Bolted to the end of a piston rod, this part turns 6 mm of axial stroke into 6 mm of radial travel at three jaws, pulled with 2.8 kN and pushed with 3.1 kN, at worst on one jaw. With the rod's end face as datum and the jaws open, each jaw has a T-recess sloping outward toward the rod at 45 degrees, its floor 19 mm from the axis at 8.5 mm from the datum, 8.4 mm wide and 3.5 mm deep behind 3 mm lips with a 4.4 mm gap. The rod offers a 12 mm seat 3.3 mm deep and an M6 thread for a screw with a 10 mm head, the housing has three flats between the jaws, 13 mm from the axis and 8.2 mm wide, a cover plate lies 8.8 mm from the datum, and 600 are needed yearly for greased running near chips.

The part slides under load on every stroke, so it is 16MnCr5, turned and milled soft, then case-hardened and ground.

Each arm ends in a T-hook 8 mm wide and 3.47 mm thick on a 4 mm neck. The pull on one hook, square to the slope, is 2,827 / 3 × √2 = 1,330 N. Over about 11 mm of length that gives 30 MPa in the neck and 34 MPa on the sliding flanks, and three times as much if one jaw grips alone. The hook has 0.03 mm of play in its recess, or about 0.04 mm at the jaw.

Three lugs between the arms stand 12.96 mm from the axis and guide the wedge on the housing's flats. 

An 11.95 mm pilot centres it on the rod. The screw's seat is 6.2 mm deep, so its head stays within the nose and clear of the cover plate. The nose itself leaves 0.3 mm.

CAD program (build123d, mm):

```python
"""Wedge, placed as with open jaws: the rod's end face is at z = 11, and the rod lies toward +z."""

from math import cos, hypot, radians, sin
from build123d import *

JAW_ANGLES = (210, 330, 90)
PORT_ANGLE = 270
LEAD_IN = 0.3
WEDGE_ANGLE = 45
NOSE_Z, WEDGE_Z, WEDGE_R, WEDGE_ROOT_R, WEDGE_LEAD = 2.5, 11, 26, 3.2, 0.4
GUIDE_FLAT, LUG_PLAY = 13, 0.04  # three ground lugs between the hooks run on the housing's flats; the play of each is before the housing is anodised
LUG_FLAT = GUIDE_FLAT - LUG_PLAY
HOOK_U, HOOK_W, HOOK_T, NECK_W, LIP_T = 19, 8, 3.5, 4, 3
HOOK_PLAY, HOOK_ROOM = 0.03, 0.2  # on the working flanks, and beside the faces that don't bear
PILOT_D = 12
PILOT_H = 3
PILOT_PLAY = 0.05
WEDGE_SCREW_CLEAR = 6.6
WEDGE_SEAT_D = 10.5
WEDGE_SEAT_Z = 8.7


def polar(angle, u, t=0):
    """The point u out along a radius at that angle, and t to its left."""
    a = radians(angle)
    return u * cos(a) - t * sin(a), u * sin(a) + t * cos(a)


def below(z):
    """A level plane that looks down."""
    return Plane((0, 0, z), x_dir=(1, 0, 0), z_dir=(0, 0, -1))


def slope(angle=0):
    """The outer face of a hook: x runs across it, y up the slope, and z out toward the jaw."""
    normal = (*polar(angle, cos(radians(WEDGE_ANGLE))), -sin(radians(WEDGE_ANGLE)))
    return Plane((*polar(angle, HOOK_U), NOSE_Z), x_dir=(*polar(angle, 0, 1), 0), z_dir=normal)


ON_AXIS = (Align.CENTER, Align.CENTER, Align.MIN)
FROM_AXIS = (Align.MIN, Align.CENTER)


def wedge_outline():
    """Three arms for the hooks, and between them three guide lugs of the same width."""
    with BuildSketch() as outline:
        with PolarLocations(0, 3, JAW_ANGLES[0]):
            Rectangle(2 * WEDGE_R, HOOK_W, align=FROM_AXIS)
        Circle(WEDGE_R, mode=Mode.INTERSECT)
        with PolarLocations(0, 3, PORT_ANGLE):
            Rectangle(LUG_FLAT, HOOK_W, align=FROM_AXIS)
        fillet([v for v in outline.vertices() if hypot(v.X, v.Y) < LUG_FLAT], WEDGE_ROOT_R)
    return outline.sketch


with BuildPart() as wedge:
    with BuildSketch(Plane.XY.offset(NOSE_Z)):
        add(wedge_outline())
    extrude(amount=WEDGE_Z - NOSE_Z)
    chamfer(wedge.faces().sort_by(Axis.Z)[-1].edges(), WEDGE_LEAD)
    # Each arm is sloped, and undercut on both sides to a T-shaped hook
    for angle in JAW_ANGLES:
        with BuildSketch(slope(angle).offset(-HOOK_PLAY / 2)):
            Rectangle(WEDGE_R, 2 * WEDGE_R)
        extrude(amount=WEDGE_R / 2, mode=Mode.SUBTRACT)
        with BuildSketch(slope(angle).offset(HOOK_PLAY / 2 - HOOK_T)):
            Rectangle(WEDGE_R, 2 * WEDGE_R)
            Rectangle(NECK_W, 2 * WEDGE_R, mode=Mode.SUBTRACT)
        extrude(amount=-(LIP_T + HOOK_ROOM), mode=Mode.SUBTRACT)
    # Pilot for the rod, and the screw's seat
    with Locations((0, 0, WEDGE_Z)):
        Cylinder((PILOT_D - PILOT_PLAY) / 2, PILOT_H, align=ON_AXIS)
    chamfer(wedge.faces().sort_by(Axis.Z)[-1].edges(), LEAD_IN)
    with Locations(below(NOSE_Z)):
        CounterBoreHole(WEDGE_SCREW_CLEAR / 2, WEDGE_SEAT_D / 2, WEDGE_SEAT_Z - NOSE_Z)

result = wedge.part
```
